The back of a reclining deck chair is held up by a U-shaped prop: two arms joined by a cross bar. This part is the arm, used on both sides of the chair.

- It swings on an 8 mm barrel, the datum, against a washer on its inner face. The bolt's 90 degree head, 13.4 mm across, must lie flush in the outer face.
- The cross bar's axis is 420 mm from the datum. Its ends are round, 19.9 mm across and 22 mm long, with a 2.5 mm pilot hole across the middle of that length. The bar must neither turn nor pull out.
- Thrust along the arm: 570 N in use, 830 N at proof.
- In the lowest setting the bar's axis is 57 mm above the floor and the arm stands at 66 degrees to it. The arm must clear the floor.
- Left outdoors in all weathers.
- 4,000 a year, two a chair.

Thrust alone asks little of the wood: 830 N is under 1 MPa on a 40 × 22 mm section. What sizes the arm is room round its two holes. The arm is robinia heartwood, sawn from planed stock to 484 mm and routed. Beech would fail outdoors: it is in the lowest durability class of EN 350, class 5, and rots when left wet, soonest at the end grain round the holes. Robinia heartwood is in class 1 to 2. Its sapwood rots as beech does, so the stock is bought free of it. The cross bar's ends lie open to the rain in the arm's outer faces, so the bar's designer is asked for the same timber, at the same sizes.

The bar's end fills a 20 mm hole right through the arm, with 10 mm of wood on each side and 19 mm beyond it. It is glued, and a 3.5 × 40 mm screw from the arm's lower end passes through the pilot hole and locks it. The screw's hole in the arm is 3.7 mm and 42 mm deep, so the thread bites only in the bar. Its head is countersunk. The arm ends 29 mm past the bar's axis and still clears the floor by over 20 mm.

The pivot hole is 8.2 mm, with a 13.5 mm countersink in the outer face. Everything lies on the centre line, so the same arm turned over fits the other side.

CAD program (CadQuery, mm):

```python
"""Prop arm, in robinia heartwood free of sapwood."""

import cadquery as cq

RAIL_W, RAIL_T = 40, 22
EDGE_R, CORNER_R = 4, 5
SCREW_L = 40
SCREW_HOLE = 3.7
SCREW_SINK = 7.2
PROP_TOP = 35
PROP_REACH = 420
PROP_END = 449
PEG_D = 20
PEG_SCREW_DEPTH = SCREW_L + 2
BOLT_SINK = 13.5
PIVOT_HOLE = 8.2


def rail_blank(start, end):
    return (
        cq.Workplane("XY", origin=(start, 0, 0))
        .box(end - start, RAIL_W, RAIL_T, centered=(False, True, True))
        .edges("|Z")
        .fillet(CORNER_R)
        .faces("<Z or >Z")
        .edges()
        .fillet(EDGE_R)
    )


arm = (
    rail_blank(-PROP_TOP, PROP_END)
    .faces("<Z")
    .workplane(origin=(0, 0, 0))
    .cskHole(PIVOT_HOLE, BOLT_SINK, 90)
    .faces(">Z")
    .workplane(origin=(PROP_REACH, 0, 0))
    .hole(PEG_D)
    .faces(">X")
    .workplane(origin=(0, 0, 0))
    .cskHole(SCREW_HOLE, SCREW_SINK, 90, depth=PEG_SCREW_DEPTH)
)

result = arm
```
